Two wheels, 30 mm across and 6 mm wide, drive and steer a floor robot from inside this swivelling housing, which carries up to 4.1 N and turns endlessly at about 126 rpm on a 3 mm upright shaft. Heights are from the floor and distances from that shaft: the 3 mm axle lies at 15 mm, the wheels' middles are 21 mm out, a bevel gear ends 11.5 mm out on the left, and the wheel hubs begin 14.15 mm out; a clip on the shaft ends at 27.1 mm, a 7 mm thrust washer starts at 35.0 mm, and a catch ring of 28 mm radius hangs to 33.05 mm. The surrounding well is 32 mm in radius, a cover closes the underside at 5.6 mm with 2.6 x 8 mm screws at y = ±22 mm through faces at 8.0 mm, two 2 mm pegs on that cover stand under the axle 12.6 mm out and reach up to 13.3 mm, hair and lint are about, and 100,000 are needed yearly.

The housing is its own bearing for shaft and axle, so it needs a tough plastic that runs on greased steel. PA6, injection-moulded with 1.6 mm walls, does that.

The wheels' corners sweep a radius of √(24² + 15²) = 28.3 mm. A drum of 30.5 mm radius clears them inside and leaves 1.5 mm to the well. Its roof ends at 32.8 mm, 0.25 mm under the catch ring. The hub is bored 3.15 mm and is 7.8 mm long, from just above the clip to the thrust washer.

The axle lies in slots that open downward in two hanging walls. The finished wheel set drops in, the mould needs no side core, and the floor's push holds the axle at the closed ends. When the robot is lifted, the cover's pegs keep it in the slots. The pressure there is about 2.05 / (3 x 2.4) = 0.3 MPa.

The left wall fits between bevel gear and wheel hub with 0.1 and 0.15 mm to spare, and it alone locates the axle. The right wall is set 0.4 mm inward so that it can't fight it.

The model, in CadQuery:

```python
"""Carriage. A drum that turns on the drive shaft; the axle lies in the open slots of two walls under its roof, and the weight keeps it at their ends."""

import math
import cadquery as cq

THIN = 1.6
DRAFT, RIB_DRAFT = 1.0, 0.5
LEAD_IN = 0.3
PILOT = 2.1
PILOT_DEPTH = 7.2
PILOT_DRAFT = 0.6
CLEAR = 3.1
BOSS = 5.6
PLATE_Z = 35.5
DOOR_HEAD_ROOM = 2.4
RUNNING = 0.15
SHAFT_D = 3.0
CLIP_T = 0.6
WASHER = (3.2, 7.0, 0.5)
BEVEL_HUB_END = 11.5
HUB_D = 6.4
MESH_OUT = 0.1
WHEEL_R = 15.0
DRUM_R, DRUM_TOP, DRUM_CLEARANCE, DRUM_HUB_TOP, DRUM_SCREW_Y = 30.5, 32.8, 4.0, PLATE_Z - WASHER[2], 22.0
BEARING_X, BEARING_T, BEARING_W, BEARING_DROP, BEARING_FLOAT = BEVEL_HUB_END + MESH_OUT, 2.4, 6.4, 3.0, 0.4
CLIP_Z = WHEEL_R + BEVEL_HUB_END
DRUM_Z, DRUM_CUP_Z = DRUM_CLEARANCE + THIN, DRUM_CLEARANCE + DOOR_HEAD_ROOM + THIN


def lean(height, degrees=DRAFT):
    """How far a drafted wall moves over that height."""
    return abs(height) * math.tan(math.radians(degrees))


def pegs(places, d, tip, root, draft=DRAFT):
    """Upright bosses or holes, d across at the height tip and widening toward the height root."""
    peg = cq.Solid.makeCone(
        d / 2 + lean(root - tip, draft),
        d / 2,
        abs(root - tip),
        cq.Vector(0, 0, root),
        cq.Vector(0, 0, math.copysign(1, tip - root)),
    )
    return cq.Workplane("XY").pushPoints(places).eachpoint(lambda loc: peg.moved(loc))


CENTRE = [(0.0, 0.0)]
DRUM_SCREWS = [(0.0, j * DRUM_SCREW_Y) for j in (1, -1)]

roof, hub_z, bore, mouth = DRUM_TOP - THIN, CLIP_Z + CLIP_T + MESH_OUT, (SHAFT_D + RUNNING) / 2, WHEEL_R - BEARING_DROP
bearing = (
    cq.Workplane("YZ")
    .workplane(offset=-BEARING_T)
    .moveTo(bore, WHEEL_R)
    .lineTo(bore + 0.02, mouth + 1)
    .lineTo(bore + 0.4, mouth)
    .lineTo(BEARING_W / 2, mouth)
    .lineTo(BEARING_W / 2 + 0.1, WHEEL_R + 2.5)
    .lineTo(9, roof)
    .lineTo(-9, roof)
    .lineTo(-BEARING_W / 2 - 0.1, WHEEL_R + 2.5)
    .lineTo(-BEARING_W / 2, mouth)
    .lineTo(-bore - 0.4, mouth)
    .lineTo(-bore - 0.02, mouth + 1)
    .lineTo(-bore, WHEEL_R)
    .threePointArc((0, WHEEL_R + bore), (bore, WHEEL_R))
    .close()
    .extrude(2 * BEARING_T)
)
# The wall has its named thickness at the axle
bearing = bearing.intersect(
    cq.Workplane("XY", origin=(0, 0, mouth))
    .rect(BEARING_T - 2 * lean(BEARING_DROP, RIB_DRAFT), DRUM_R)
    .extrude(roof - mouth, taper=-RIB_DRAFT)
)

room = pegs(CENTRE, 2 * (DRUM_R - THIN), roof, DRUM_Z).edges(">Z").fillet(0.6)
drum = (
    pegs(CENTRE, 2 * DRUM_R, DRUM_TOP, DRUM_Z)
    .edges(">Z")
    .fillet(THIN + 0.6)
    .cut(room)
    .union(pegs(CENTRE, HUB_D, hub_z, roof))
    .union(pegs(CENTRE, HUB_D, DRUM_HUB_TOP, DRUM_TOP))
    .cut(cq.Workplane("XY", origin=(0, 0, hub_z)).circle(bore).extrude(DRUM_HUB_TOP - hub_z))
    .cut(pegs(CENTRE, 2 * bore, DRUM_HUB_TOP - LEAD_IN, DRUM_HUB_TOP, 45))
)

# The left wall, between the bevel gear and its wheel, alone locates the axle
for x in (-BEARING_X - BEARING_T / 2, BEARING_X + BEARING_T / 2 - BEARING_FLOAT):
    drum = drum.union(bearing.translate((x, 0, 0)))

# Holes for the tapping screws, of the pilot's size at half their depth
pilot_tip = PILOT - lean(PILOT_DEPTH, PILOT_DRAFT)
drum = (
    drum.union(pegs(DRUM_SCREWS, BOSS, DRUM_CUP_Z, roof))
    .cut(pegs(DRUM_SCREWS, CLEAR, DRUM_CUP_Z + PILOT_DEPTH, DRUM_TOP))
    .cut(pegs(DRUM_SCREWS, pilot_tip, DRUM_CUP_Z + PILOT_DEPTH, DRUM_CUP_Z, PILOT_DRAFT))
    .cut(pegs(DRUM_SCREWS, PILOT, DRUM_CUP_Z + LEAD_IN, DRUM_CUP_Z, 45))
)

result = drum
```
